A greeting robot waves and points with rigid hands. This is the left one: a blade of fingers outside, a thumb inside, palm turned inward. Origin: the middle of the forearm's open end; x runs toward the fingertips.
- Forearm: two printed half shells, 74 mm outside and 69 mm inside at the end.
- An M4 screw crosses the forearm from front to back at x = -13. The shells' bosses leave 12 mm between them there, and the screw clamps whatever lies in that gap.
- The hand carries nothing, but guests may pull a fingertip with 50 N.
- It must be light, since the elbow drive gives way at 0.6 N m.
- Smooth, with no sharp edges; wiped daily and painted white to match.
- 100 a year.

A scooped palm with fingers and a thumb has undercuts in every direction, and a hundred a year won't pay for moulds. I print it in PA12 powder, smooth it and paint it. A scoop cut straight out of the palm leaves a bare edge where guests touch it, in places of less than 60 degrees, which smoothing and paint only dull. So its rim has a radius of 2 mm all round.

To keep it light, the palm and most of the blade are hollow, from 3 to 94 mm. The last 32 mm up to the tip at 126 mm stays solid, because it takes the knocks. The cavity opens at the wrist, so the loose powder comes out there.

A pilot of 68.4 mm enters the forearm by 3 mm and centres the hand. A bar across the wrist carries a tang, 44 mm wide and 12 mm thick, which fills the gap between the bosses and has a 4.5 mm hole for the screw. A 50 N pull at the tip bends it with 7 N m. Across its thin side, at the hole, that is about 7 MPa, well within PA12. The bar is weaker: between tang and pilot it has two necks, 12 mm by 6 mm, and the pull alone would twist them with about 30 MPa, too much for PA12. But the hand's rim stands only 0.3 mm off the forearm's end, and lands on it after half a degree. The bar then holds against the rim, 36 mm away, with 50 N x 126 mm / 36 mm = 175 N. That bends each neck, 9 mm long, with about 11 MPa, which it bears. So the gap at the rim must stay small.

CAD program (build123d, mm):

```python
"""Left hand."""

import functools
import math
from bisect import bisect
from itertools import accumulate
from build123d import *

UP = (Align.CENTER, Align.CENTER, Align.MIN)
DOWN = (Align.CENTER, Align.CENTER, Align.MAX)
CLEAR = {3: 3.4, 4: 4.5, 5: 5.5, 6: 6.6, 8: 9}  # clearance holes
ARM_WALL = 2.5
WRIST_R = 37
FOREARM = 96
PALM_ROWS = [(0.3, -36, 36, -36, 36, 2), (12, -37, 37, -36, 36, 2.1), (26, -36, 37, -36, 32, 2.2), (58, -32, 36, -34, 22, 2.3)]
FINGER_ROWS = [(12, 14, 30, -16, 18, 2.4), (40, 14, 39, -30, 27, 2.6), (72, 11, 39, -37, 22, 2.6), (98, 8, 35, -39, 12, 2.5), (126, 5, 29, -40, 4, 2.4)]
HAND_HOLLOW = (3, 94)  # from behind the pilot's root to where the blade goes on solid
THUMB_ROWS = [(10, -29, -17, -6, 16, 2), (34, -38, -19, -4, 26, 2.2), (60, -36, -17, -3, 23, 2.2), (90, -32, -15, -2, 18, 2)]
GRIP_ROWS = [(6, -20, 16, -14, 60, 2.6), (40, -20, 16, -20, 60, 2.6), (80, -19, 14, -24, 60, 2.6)]
SCOOP_RIM = 2  # radius, where guests touch the palm
FOREARM_SCREWS = (46, 83)
TANG = (22, 44, 12)


def oval(x, y0, y1, z0, z1, n):
    """A full oval across X; n: 2 an ellipse, 4 nearly square."""
    y, z, edges = (y0 + y1) / 2, (z0 + z1) / 2, []
    for high in (z1 - z, z0 - z):
        turns = [k * math.pi / 400 for k in range(401)]
        fine = [Vector(x, y + (y1 - y) * math.copysign(abs(math.cos(t)) ** (2 / n), math.cos(t)), z + high * (math.sin(t) ** (2 / n) if 0 < k < 400 else 0)) for k, t in enumerate(turns)]
        run = [0, *accumulate((b - a).length for a, b in zip(fine, fine[1:]))]
        spots = [(bisect(run, s := run[-1] * k / 12) - 1, s) for k in range(1, 12)]
        points = [fine[0], *(fine[i] + (fine[i + 1] - fine[i]) * ((s - run[i]) / (run[i + 1] - run[i])) for i, s in spots), fine[-1]]
        ways = [Vector(0, 0, way * high).normalized() * (run[-1] / 12) for way in (1, -1)]
        edges.append(Edge.make_spline(points, ways, parameters=list(range(13)), scale=False))
    return Wire(edges)


def rounded(row, depth, barrel):
    """Rows that close an end over depth, as a dome or as a barrel about Z."""
    x, y0, y1, z0, z1, n = row
    y, z, out = (y0 + y1) / 2, (z0 + z1) / 2, []
    for f in (0.12, 0.2, 0.3, 0.4, 0.5, 0.6, 0.7, 0.8, 0.87, 0.93, 0.97, 0.99, 1):
        tall = (1 - (1 - f * f) ** 2) ** 0.25 if barrel else f
        out.append((x + depth * (1 - math.sqrt(1 - f * f)), y + (y0 - y) * f, y + (y1 - y) * f, z + (z0 - z) * tall, z + (z1 - z) * tall, 2 + (n - 2) * f**2))
    return out


def even(rows):
    """Rows at even steps, on curves that pass through the given ones and never overshoot them."""
    steps = [math.hypot(b[0] - a[0], max(abs(v - u) for u, v in zip(a[1:5], b[1:5]))) for a, b in zip(rows, rows[1:])]
    rates = [[(v - u) / h for u, v in zip(a, b)] for a, b, h in zip(rows, rows[1:], steps)]
    slopes = [rates[0], *([2 * p * q / (p + q) if p * q > 0 else 0 for p, q in zip(a, b)] for a, b in zip(rates, rates[1:])), rates[-1]]
    out, count = [], min(max(round(sum(steps) / 12), 20), 40)
    for i in range(count):
        s, k = i * sum(steps) / (count - 1), 0
        while k < len(steps) - 1 and s > steps[k]:
            s, k = s - steps[k], k + 1
        t, h = s / steps[k], steps[k]
        out.append([(1 + 2 * t) * (1 - t) ** 2 * a + t * (1 - t) ** 2 * h * p + t * t * (3 - 2 * t) * b + t * t * (t - 1) * h * q for a, b, p, q in zip(rows[k], rows[k + 1], slopes[k], slopes[k + 1])])
    return out


def body(rows, wall=0, start=0, end=0, barrel=False):
    """A smooth solid along X through rows; start and end close it over that depth. With wall: the room inside."""
    if wall:
        def slope(k, i):
            a, b = rows[max(k - 1, 0)], rows[min(k + 1, len(rows) - 1)]
            return (b[i] - a[i]) / (b[0] - a[0])

        rows = [(r[0], *(r[i] + wall * math.hypot(1, slope(k, i)) * (1 if i % 2 else -1) for i in range(1, 5)), r[5]) for k, r in enumerate(rows)]
    if start:
        rows = rounded((rows[0][0] + wall, *rows[0][1:]), start - wall, barrel) + rows[1:]
    if end:
        rows = rows[:-1] + rounded((rows[-1][0] - wall, *rows[-1][1:]), wall - end, False)[::-1]
    return Solid.make_loft([oval(*r) for r in even(rows)])


def seat(point, axis=(0, 0, 1), x=None):
    """A place whose z points along axis."""
    return Plane(point, x_dir=x, z_dir=axis).location


def bore(d, depth, *places):
    """Holes in the open part, down from each place."""
    with Locations(*places):
        Cylinder(d / 2, depth, align=DOWN, mode=Mode.SUBTRACT)


@functools.cache
def make_left_hand():
    """About the wrist: a scooped palm, a blade of fingers and a thumb."""
    with BuildPart() as hand:
        add(body(PALM_ROWS, end=28))
        add(body(GRIP_ROWS, start=16), mode=Mode.SUBTRACT)
        fillet(hand.edges().sort_by(Axis.X)[-1], SCOOP_RIM)  # the rim is one smooth loop, so the radius runs on all round it
        add(body(FINGER_ROWS, end=24))
        add(body(THUMB_ROWS, end=20))
        wrist = seat((1, 0, 0), (-1, 0, 0), (0, 1, 0))
        with Locations(wrist):  # pilot
            Cylinder(WRIST_R - ARM_WALL - 0.3, 4, align=UP)
        with BuildPart(mode=Mode.PRIVATE) as room:  # hollow, and open at the wrist to let the powder out
            with Locations((-ARM_WALL, 0, 0)):  # set back, so that the wall stays whole where the palm steps in
                add(body(PALM_ROWS, ARM_WALL, end=28))
            add(body(GRIP_ROWS, -ARM_WALL, start=16), mode=Mode.SUBTRACT)
            add(body(FINGER_ROWS, ARM_WALL, end=24))
            for x, keep in zip(HAND_HOLLOW, (Keep.TOP, Keep.BOTTOM)):
                split(bisect_by=Plane.YZ.offset(x), keep=keep)
            with Locations(seat((HAND_HOLLOW[0], 0, 0), (-1, 0, 0), (0, 1, 0))):
                Cylinder(WRIST_R - 2.5 * ARM_WALL, 7, align=UP)
        add(room.part, mode=Mode.SUBTRACT)
        with Locations(wrist * Pos(0, 0, -2)):  # a bar across the wrist carries the tang
            Box(2 * WRIST_R - 4 * ARM_WALL, TANG[2], 6, align=UP)
            Box(TANG[1], TANG[2], TANG[0] + 3, align=UP)
        bore(CLEAR[4], TANG[2], (FOREARM_SCREWS[1] - FOREARM, 0, TANG[2] / 2))
    return hand.part


result = make_left_hand()
```
